This part closes the top of a tamping rammer's spring cylinder. The upper springs push against it, and the piston rod slides through it.

- Datum: a step in the steel tube where its bore widens from 80 to 82 mm. The wider bore runs 24 mm up to the tube's end. The joint is permanent.
- Two nested springs seat at the datum from below: the outer is 76 mm outside and 56 inside, the inner 51 outside and 38 inside. The inner one needs centring.
- The 25 mm rod runs in a bought bronze bush, 28 mm outside and 30 mm long, pressed into this part.
- Spring force: up to 6 kN upward, 11 times a second.
- A rubber buffer, 48 mm across, waits 68 mm above the datum with the springs centred (64 mm at rest, under the machine's weight). It must not touch before 45 mm of travel, and strikes rarely, with about 5 kN.
- Oil and air must pass through freely.
- 1,500 needed a year, working in warm oil.

Three jobs set the shape: a seat for the springs, a long grip on the bush and a sound joint to the tube.

S355 steel welds well to the tube and is turned in one piece. The disc is 81.9 mm across and 18 mm thick. It rests on the tube's step and leaves 6 mm of tube standing above it, a corner for the weld. It also leaves the buffer 50 mm of travel from the springs' centred position, or 46 mm from rest.

The bush is longer than the disc is thick, so a hub reaches 14 mm down. That makes a bore 32 mm long for the 30 mm bush. The hub is 36 mm across, 2 mm less than the inner spring's bore, so it centres that spring too. Its end is chamfered to lead the coil on.

Four 8 mm holes on a 54 mm circle let oil and air through. They lie across the gap between the two springs, so the end coils don't cover them fully.

The part in FreeCAD (millimetres):

```python
"""Cylinder head."""

import math

import FreeCAD as App
import Part
from FreeCAD import Vector

HEAD_SEAT = 82
HEAD_T = 18
HEAD_HUB = 14
HUB_D = 36
BUSH_D = 28
VENT_PCD = 54
VENT_D = 8

hub = Part.makeCylinder(HUB_D / 2, HEAD_HUB, Vector(0, 0, -HEAD_HUB))
bottom_edges = [e for e in hub.Edges if e.BoundBox.ZMax < -HEAD_HUB / 2]
hub = hub.makeChamfer(1, bottom_edges)

head = Part.makeCylinder((HEAD_SEAT - 0.1) / 2, HEAD_T)

holes = [Part.makeCylinder(BUSH_D / 2, HEAD_HUB + HEAD_T + 2, Vector(0, 0, -HEAD_HUB - 1))]
for i in range(4):
    a = math.radians(90 * i)
    pos = Vector(VENT_PCD / 2 * math.cos(a), VENT_PCD / 2 * math.sin(a), -1)
    holes.append(Part.makeCylinder(VENT_D / 2, HEAD_T + 2, pos))

result = head.fuse(hub).cut(holes).removeSplitter()
Part.show(result)
```
